A dark band is wanted on the left side of a robot's white head, to join the end of its visor to the ear as if the visor were worn; it is for looks only and is touched now and then. With the ear's axis as datum, the ear is a disc 90 mm across lying on the head, and the visor is 106 mm high and ends 114 mm out from the head's middle plane, in a recess 7 mm deep whose end slopes up to the head's double-curved skin. The band must follow that skin closely, and 200 heads are built a year.

The back has to fit a double-curved skin and also the slope at the recess's end, while the front should run on smoothly. The thickness therefore changes along the band, and bent sheet can't do that. Printing in nylon powder gives both faces without a tool, and dark paint hides the grain.

The band is 42 mm high, under half of the ear and the visor, so it reads as a strap. It starts 88 mm ahead of the ear's axis, 0.4 mm from the visor's edge, and ends in an arc 0.2 mm clear of the disc.

Its front stands 1.9 mm off the skin. Near the ear that is 1.5 mm of nylon on a 0.4 mm bed of adhesive. The gap is 0.2 mm by the visor and 0.8 mm in the middle.

The model, in FreeCAD:

```python
"""Left strap, drawn in its place on the robot: the origin is on the floor under the middle of the head, x runs to the robot's left, y backward and z up. The ear's axis runs along x at y = 0, z = 1443."""

import math
import FreeCAD as App
import Part
from FreeCAD import Vector

BODY_WALL = 3.5
BOND = 0.2
PAD = 0.4
EAR_Z = 1443
EAR_D = 90
HEAD_ROWS = [(0, 146, 137, 181, 2.35), (45, 140, 131, 178, 2.35), (80, 126, 115, 166, 2.35), (106, 106, 94, 140, 2.35), (128, 80, 68, 101, 2.25), (140, 55, 47, 62, 2.1), (146, 30, 27, 31, 2)]
VISOR_SUNK = 7
VISOR_W = 228
VISOR_Z0 = 1396
VISOR_END, VISOR_END_DEG = (118, -76), 112
STRAP_REACH, STRAP_H, STRAP_T = 88, 42, 1.5
STRAP_BED = ((BOND, 100, 120), (2 * PAD, 120, 136), (PAD, 136, 160))  # glue gap under a strap, from x to x


def eased(rows, u):
    """The row at u (0 to 1), on curves that pass through the given rows and never overshoot them."""
    steps = [math.dist(a[:4], b[:4]) for a, b in zip(rows, rows[1:])]
    rates = [[(q - p) / h for p, q in zip(a, b)] for a, b, h in zip(rows, rows[1:], steps)]
    slopes = [rates[0], *([2 * p * q / (p + q) if p * q > 0 else 0 for p, q in zip(a, b)] for a, b in zip(rates, rates[1:])), rates[-1]]
    s, k = u * sum(steps), 0
    while k < len(steps) - 1 and s > steps[k]:
        s, k = s - steps[k], k + 1
    t, h = s / steps[k], steps[k]
    return [(1 + 2 * t) * (1 - t) ** 2 * a + t * (1 - t) ** 2 * h * p + t * t * (3 - 2 * t) * b + t * t * (t - 1) * h * q
            for a, b, p, q in zip(rows[k], rows[k + 1], slopes[k], slopes[k + 1])]


def skin_point(rows, u, turn):
    """A point of the skin: the section at u is a superellipse, and turn runs round it."""
    station, half, front, back, n = eased(rows, u)
    c, s = math.cos(turn), math.sin(turn)
    r = (abs(c) ** n + abs(s) ** n) ** (-1 / n)
    return Vector(half * r * c, (back if s > 0 else front) * r * s, station)


def skin_normal(rows, u, turn):
    """The outward normal there, and the direction along the rows."""
    along = skin_point(rows, u + 0.01, turn) - skin_point(rows, u - 0.01, turn)
    across = skin_point(rows, u, turn + 0.02) - skin_point(rows, u, turn - 0.02)
    normal = across.cross(along)
    normal.normalize()
    return normal, along


def body(rows, inset=0.0, rings=16, points=32, first=math.pi / 2):
    """The smooth solid through rows, along z; inset moves its skin inward along the normals."""
    wires = []
    for u in (k / (rings - 1) for k in range(rings)):
        turns = [first + 2 * math.pi * k / points for k in range(points)]
        frames = [skin_normal(rows, u, t) for t in turns]
        spots = [skin_point(rows, u, t) - normal * inset for t, (normal, _) in zip(turns, frames)]
        level = sum(p.z for p in spots) / points if 0 < u < 1 or inset > BODY_WALL else eased(rows, u)[0]
        spots = [p + along * ((level - p.z) / along.z) for p, (_, along) in zip(spots, frames)]
        curve = Part.BSplineCurve()
        curve.interpolate(Points=spots, PeriodicFlag=True, Parameters=[float(k) for k in range(points + 1)])
        wires.append(Part.Wire([curve.toShape()]))
    return Part.makeLoft(wires, True, False, False, 8)


def head_body(inset=0.0):
    rows = [(-r[0], *r[1:]) for r in HEAD_ROWS[:0:-1]] + HEAD_ROWS
    head = body(rows, inset, rings=25, first=math.pi)
    head.Placement = App.Placement(Vector(0, 0, EAR_Z), App.Rotation(Vector(0, -1, 0), Vector(0, 0, -1), Vector(1, 0, 0)))
    return head


def visor_recess(grow=0.0):
    """What is sunk out of the face at its splayed left end, where the strap lies."""
    end = Vector(*VISOR_END, VISOR_Z0 - 60)
    splay = Vector(math.sin(math.radians(VISOR_END_DEG)), -math.cos(math.radians(VISOR_END_DEG)), 0)
    end = end + Vector(-splay.y, splay.x, 0) * grow
    inner, outer = end - splay * 14, end + splay * 60
    outline = Part.makePolygon([inner, Vector(0, inner.y, end.z), Vector(0, -200, end.z), Vector(outer.x, -200, end.z), outer, inner])
    recess = Part.Face(outline).extrude(Vector(0, 0, 220))
    return recess.cut(head_body(VISOR_SUNK + grow))


def head_shape(inset=0.0):
    return head_body(inset).cut(visor_recess(inset))


strap_x = VISOR_W / 2 + 2 * BOND
strap = Part.makeBox(40, STRAP_REACH, STRAP_H, Vector(strap_x, -STRAP_REACH, EAR_Z - STRAP_H / 2))
strap = strap.cut(Part.makeCylinder(EAR_D / 2 + BOND, 40, Vector(strap_x, 0, EAR_Z), Vector(1, 0, 0)))
strap = strap.common(head_body(-PAD - STRAP_T))
for gap, x0, x1 in STRAP_BED:
    slab = Part.makeBox(x1 - x0, 400, 2000, Vector(x0, -400, 0))
    strap = strap.cut(head_shape(-gap).common(slab))

result = strap.removeSplitter()
Part.show(result)
```
